This piece is the output face of a robot's hip and knee drives and passes up to 250 N m from the gearbox to the limb. Four per robot, 400 a year.

Datum is the output face, z = 0, with the drive below it. The limb has a 36 mm centring bore, six M6 screws on a 54 mm circle and a hole for an 8 mm dowel on the same circle, 30° from the nearest screw. The gearbox's hub starts at z = −7 and holds the M6 threads, the dowel and two M3 threads on that circle, 120° either side of the dowel. The M3 screws must hold the drive together before any limb is fitted, with nothing above the face.

The output bearing's inner ring has a 70 mm bore and its front face at z = −4. It has to be clamped against a shoulder on the hub. A lip seal for an 83.4 mm shaft sits between z = −1.5 and −4, inside a fixed 94 mm bore.

Nearly every surface is round and concentric, so the flange is turned from 7075 bar and then drilled on the mill.

A spigot of 35.96 mm stands 2 mm proud to centre the limb. Below the face, a collar of 83.4 mm carries the seal and presses on the bearing's front face at z = −4. A 70 mm hub enters the ring and ends at z = −6.8. That leaves 0.2 mm to the gearbox hub, so the screws clamp the bearing ring and not the two hubs.

Six 6.6 mm holes pass the M6 screws. The two M3 heads are sunk 3.3 mm, which leaves 3.5 mm of metal under them. If the dowel took all the torque, 250 N m at 27 mm radius is 9.3 kN, and over 8 × 6.8 mm that is 170 MPa, which 7075 bears. A 28 mm bore through the middle saves weight.

The model, in build123d:

```python
"""Large drive flange."""

import math
from collections import namedtuple
from build123d import *

Z = Vector(0, 0, 1)
Thread = namedtuple("Thread", "pitch clear sink head")
METRIC = {2.5: Thread(0.45, 2.9, 5.2, 4.5), 3: Thread(0.5, 3.4, 6.2, 5.5), 4: Thread(0.7, 4.5, 7.5, 7), 5: Thread(0.8, 5.5, 9.5, 8.5),
          6: Thread(1, 6.6, 11, 10), 8: Thread(1.25, 9, 15, 13), 10: Thread(1.5, 11, 18, 16)}
SUNK = 0.3  # a head lies this far under the face
SLIP = 0.04
Driver = namedtuple("Driver", "name pad d screws mouth phases thermistor lead")
LEG_DRIVER = Driver("Leg driver board", "Leg heat pad", 76, ((-14, -30), (-14, 30), (20, -26), (20, 26)), 33,
                    {"A": (-28, -15), "B": (-31, 0), "C": (-28, 15)}, (-4, 33), 3)
Stack = namedtuple("Stack", "family face race hub back shoulder cap ring gear iron iron_end turns housing shield end "
                            "bearing rear shaft_bore tie tie_length lip pin driver")
LEG_STACK = Stack("Leg", 1.5, 4, 7, 17, 11.5, 19, 22, 35, 39, 54, 3, 59, 61.5, 71.5, "6802", 52.2, 8, 3, 35, 6, (4, 16), LEG_DRIVER)
Drive = namedtuple("Drive", "name d nose mount mount_circle out out_circle pin pilot bore race gear_d stator recess gap tie_circle lead_circle "
                            "stack gears ratio rated peak")
Gears = namedtuple("Gears", "module sun planet collar")
LARGE = Drive("Large", 124, 104, 5, 115, 6, 54, (8, 22), 36, 70, 100, 104, 118, 104, 88, 111, 96, LEG_STACK, Gears(1.2, 18, 27, 1.5), 25, 90, 250)
FLANGE_SCREW = 3
CLAMP = 0.2  # the flange ends so far short of the gearbox's hub


def polar(r, degrees):
    return r * math.cos(math.radians(degrees)), r * math.sin(math.radians(degrees))


def rod(at, way, d, length):
    return Solid.make_cylinder(d / 2, length, Plane(Vector(at), z_dir=Vector(way)))


def holes(points, way, d, depth):
    add([rod(p, way, d, depth) for p in points], mode=Mode.SUBTRACT)


def counterbored(points, way, m, depth, sink=True):
    holes(points, way, METRIC[m].clear, depth)
    if sink:
        holes(points, way, METRIC[m].sink, m + SUNK)


def turned(profile, mode=Mode.ADD):
    """Revolves (diameter, z) about z."""
    revolve(Face(Wire.make_polygon([(d / 2, 0, z) for d, z in profile])), Axis.Z, mode=mode)


def chamfered(*steps):
    """A lathe profile from (diameter, z) or (diameter, z, chamfer)."""
    out = []
    for k, step in enumerate(steps):
        here = Vector(step[0] / 2, step[1])
        others = [Vector(s[0] / 2, s[1]) for s in (steps[k - 1], steps[(k + 1) % len(steps)])]
        out += [(2 * p.X, p.Y) for p in ([here + (o - here).normalized() * step[2] for o in others] if len(step) > 2 else [here])]
    return out


def bolt_circle(seat, d, z=0, count=6, first=30):
    return [seat.from_local_coords((*polar(d / 2, first + k * 360 / count), z)) for k in range(count)]


def output_pin(size, seat, z):
    return seat.from_local_coords((size.out_circle / 2, 0, z))


def flange_spots(size, z):
    return bolt_circle(Plane.XY, size.out_circle, z, 3, 0)[1:]


def race_middle(size):
    return (size.bore + size.race) / 2


def flange_profile(size):
    t, collar = size.stack, race_middle(size) - 1.6
    return chamfered((size.pilot - 8, 2, 0.3), (size.pilot - SLIP, 2, 0.5), (size.pilot - SLIP, 0), (collar, 0, 0.4), (collar, -t.race),
                     (size.bore, -t.race),
                     (size.bore, CLAMP - t.hub, 0.5), (size.pilot - 8, CLAMP - t.hub, 0.3))


size = LARGE

with BuildPart() as flange:
    turned(flange_profile(size))
    holes(bolt_circle(Plane.XY, size.out_circle), -Z, METRIC[size.out].clear, size.stack.hub)
    counterbored(flange_spots(size, 0), -Z, FLANGE_SCREW, size.stack.hub)
    holes([output_pin(size, Plane.XY, 0)], -Z, size.pin[0], size.stack.hub)

result = flange.part
```
